Seal the joint between a plastic electronics box and its lid, inside a swimming robot. Sea water at up to 5 kPa may reach it if the hull leaks. Both rims are 84 x 64 mm outside with 4 mm corners and 2 mm thick, and they widen into 7 mm round bosses at (±38, ±28) from the centre.

At each boss a stop 4.6 mm across on the lid, with a screw through it, holds the rims 1.5 mm apart. The screw holes aren't sealed, so water can come down them too. The printed lid may bow by 0.2 mm midway between screws. Along one side the joint passes over a wire seal of Shore 20 A silicone. It is 5.6 mm high in a notch 5 mm deep, so it stands 0.6 mm above the rim until the lid presses it down. The lid comes off now and then for repairs. Two a year.

The gap is set by hard stops, so the thickness decides the squeeze. Silicone sheet of 2 mm in a 1.5 mm gap is squeezed by 0.5 mm, a quarter. Where the lid bows by 0.2 mm, 0.3 mm is left, so the seal doesn't open at mid-side. Over the wire seal, ring and seal are both of Shore 20 A and share the squeeze: 7.6 mm of silicone in 6.5 mm, which is 1.1 mm or a seventh, and still 0.9 mm where the lid bows. Silicone also recovers when the lid comes off, so the piece can be used again.

I cut it by laser as one closed ring with no joint. It covers the whole rim, 2 mm wide along the sides. At the corner bosses the holes for the stops leave 1.6 mm outside them and only 1.1 mm inside, and that 1.1 mm alone keeps out water from a screw hole. Squeezed by a quarter, this silicone (modulus 0.6 MPa) presses with about 0.15 MPa, thirty times the water's 5 kPa, so it is enough. Four 4.8 mm holes fit over the 4.6 mm stops with 0.1 mm to spare all round. The stops also keep this thin, floppy ring in place if it is laid on the upturned lid and the box is lowered onto it. Under the lid it would drop off.

The part in build123d (millimetres):

```python
"""Lid gasket."""

from build123d import *

LEFT, RIGHT = 1, -1
SIDES = (LEFT, RIGHT)
BOX_L = 84
BOX_W = 64
BOX_WALL = 2
BOX_R = 4
BOX_SCREWS = (BOX_L - 2 * BOX_R, BOX_W - 2 * BOX_R)
BOSS_D = 7
GASKET_T = 2
GASKET_STOP = 4.6


def box_screws():
    return [(i * BOX_SCREWS[0] / 2, j * BOX_SCREWS[1] / 2) for i in SIDES for j in SIDES]


def box_room():
    with BuildSketch() as room:
        Rectangle(BOX_L - 2 * BOX_WALL, BOX_W - 2 * BOX_WALL)
        with Locations(*box_screws()):
            Circle(BOSS_D / 2, mode=Mode.SUBTRACT)
        fillet(room.vertices(), 1)
    return room.sketch.face()


with BuildPart() as gasket:
    with BuildSketch():
        RectangleRounded(BOX_L, BOX_W, BOX_R)
        add(box_room(), mode=Mode.SUBTRACT)
        with Locations(*box_screws()):
            Circle(GASKET_STOP / 2 + 0.1, mode=Mode.SUBTRACT)
    extrude(amount=GASKET_T)

result = gasket.part
```
